Job: lift a filter basket full of wet debris, 35 N, out of a pool robot, then fold away under the lid.

It swings through 180° on two 3 mm stainless pins, which share one axis across the basket's middle. Each pin sits in a fork with a 4.2 mm gap, centred 117.8 mm from the middle.

Folded, it lies on the basket's cover, whose flat top is 3.6 mm below the axis. Foam blocks begin 82 mm behind the axis. In the middle of the cover a grip, 120 mm long and 16 mm wide, rises 10.5 mm above the axis. Raised, the handle must leave room for four fingers above that grip.

It is used wet, in chlorinated water and sun, by people of any age. 40,000 a year.

A bail that turns on steel pins needs a stiff plastic that slides well, so I use acetal and mould it, parted through its middle plane. Sun turns plain acetal brittle and chlorine attacks it, so the grade must be a UV-stabilised copolymer, which stands pool water better than homopolymer does.

The arms are 3.6 mm thick, which leaves 0.3 mm on each side in the forks, and their eyes are 3.4 mm for the 3 mm pins. At 7 mm thick, the bail lies 0.1 mm above the cover when folded. It reaches 75 mm, so it stops 7 mm short of the foam. Raised, it leaves 51 mm between grip and bar.

The bar is 13 mm wide and hollowed from one face, with walls about 2.2 mm thick, so that it cools evenly. With 35 N in the middle of a 236 mm span, the moment is 35 × 236 / 4 = 2,065 N mm. The section modulus is about 158 mm³, so the stress is 13 MPa, well inside what acetal carries.

The part in build123d (millimetres):

```python
"""Basket handle. A bail, which lies on the cover and swings up over the basket's middle.

It is drawn folded, in the robot's frame: x across, y to the rear, z up. The pins' axis is at y = -68, z = 219.5.
"""

import math
from build123d import *

DRAFT = 1
SIDES = (1, -1)  # an arm's outer and inner face; the halves above and below the parting plane


def polar(centre, radius, angle):
    return centre[0] + radius * math.cos(math.radians(angle)), centre[1] + radius * math.sin(math.radians(angle))


HINGE_EYE = 3.4
BASKET_Y = -68
BAIL = (BASKET_Y, 219.5)
BAIL_X = 117.8
BAIL_ARM = 3.6
BAIL_BAR = (13, 7)
BAIL_REACH = 75


def lean(height, draft=DRAFT):
    return abs(height) * math.tan(math.radians(draft))


def level(x=0, y=0, z=0):
    return Plane((x, y, z), x_dir=(1, 0, 0), z_dir=(0, 0, 1))


def axle(side, centre, turn=0):
    """The frame of a pin's eye: z runs along the pin, outward from the centre plane."""
    return Plane((0, *centre), x_dir=(0, *polar((0, 0), 1, turn)), z_dir=(side, 0, 0))


def turned(profile, at=Plane.XY):
    """A section of (radius, height) points, revolved."""
    return at * Solid.revolve(Face(Wire.make_polygon([(r, 0, z) for r, z in profile])), 360, Axis.Z)


def peg(d, start, end, at=Plane.XY, draft=DRAFT):
    """A round boss or hole, d across at start and narrowing toward end."""
    return turned([(0, start), (d / 2, start), (d / 2 - lean(end - start, draft), end), (0, end)], at)


def rounded(corners, z=0, grow=0):
    """An outline through anticlockwise corners (x, y) or (x, y, radius), moved outward by grow."""
    edges, spots = [], [Vector(c[0], c[1], z) for c in corners]
    ends = []
    for k, corner in enumerate(corners):
        come, go = (spots[k] - spots[k - 1]).normalized(), (spots[(k + 1) % len(spots)] - spots[k]).normalized()
        turn = math.atan2(come.cross(go).Z, come.dot(go))
        out = Vector(come.Y + go.Y, -come.X - go.X).normalized()
        spot = spots[k] + out * (grow / math.cos(turn / 2))
        radius = max(corner[2] + math.copysign(1, turn) * grow, 0.3) if corner[2:] and corner[2] else 0
        reach = radius * abs(math.tan(turn / 2))
        ends.append((spot - come * reach, spot - out * math.copysign(radius / math.cos(turn / 2) - radius, turn), spot + go * reach, radius))
    for before, (start, middle, end, radius) in zip(ends[-1:] + ends, ends):
        edges += [Edge.make_line(before[2], start)] + ([Edge.make_three_point_arc(start, middle, end)] if radius else [])
    return Wire(edges)


def oblong(size, radius=0):
    return [(s * size[0] / 2, t * size[1] / 2, radius) for s, t in ((1, -1), (1, 1), (-1, 1), (-1, -1))]


def prism(corners, start, end, at=Plane.XY, draft=0, grow=0):
    """An outline at start, drawn to end and narrowing by the draft."""
    clockwise = sum(a[0] * b[1] - a[1] * b[0] for a, b in zip(corners, corners[1:] + corners[:1])) < 0
    corners = corners[::-1] if clockwise else corners
    face, way = Face(rounded(corners, start, grow)), Vector(0, 0, end - start)
    if not draft:
        return at * Solid.extrude(face, way)
    return at * Solid.make_loft([face.outer_wire(), rounded(corners, end, grow - lean(end - start, draft))], ruled=True)


def pad(size, start, end, at=Plane.XY, radius=0, draft=DRAFT, grow=0):
    """A rib, block or pocket of that size at start, narrowing toward end."""
    return prism(oblong(size, radius), start, end, at, draft, grow)


def both(*shapes):
    return [*shapes, *(shape.mirror(Plane.YZ) for shape in shapes)]


(wide, thick), (outer, inner), at = BAIL_BAR, (BAIL_X + s * BAIL_ARM / 2 for s in SIDES), level(0, *BAIL)
half = [(inner, BAIL_REACH - wide, 2), (inner, 0), (outer, 0), (outer, BAIL_REACH, 8)]
with BuildPart() as bail:
    add([prism(half + [(-x, *rest) for x, *rest in half[::-1]], 0, s * thick / 2, at, DRAFT) for s in SIDES])
    add(both(peg(thick + 1.4, inner, outer, axle(1, BAIL), 0)))
    add([pad((2 * outer - 4.6, wide - 4.4), -thick / 2, thick / 2 - 2.2, at * Pos(0, BAIL_REACH - wide / 2), 4), *both(peg(HINGE_EYE, inner - 1, outer + 1, axle(1, BAIL), 0))], mode=Mode.SUBTRACT)

result = bail.part
```
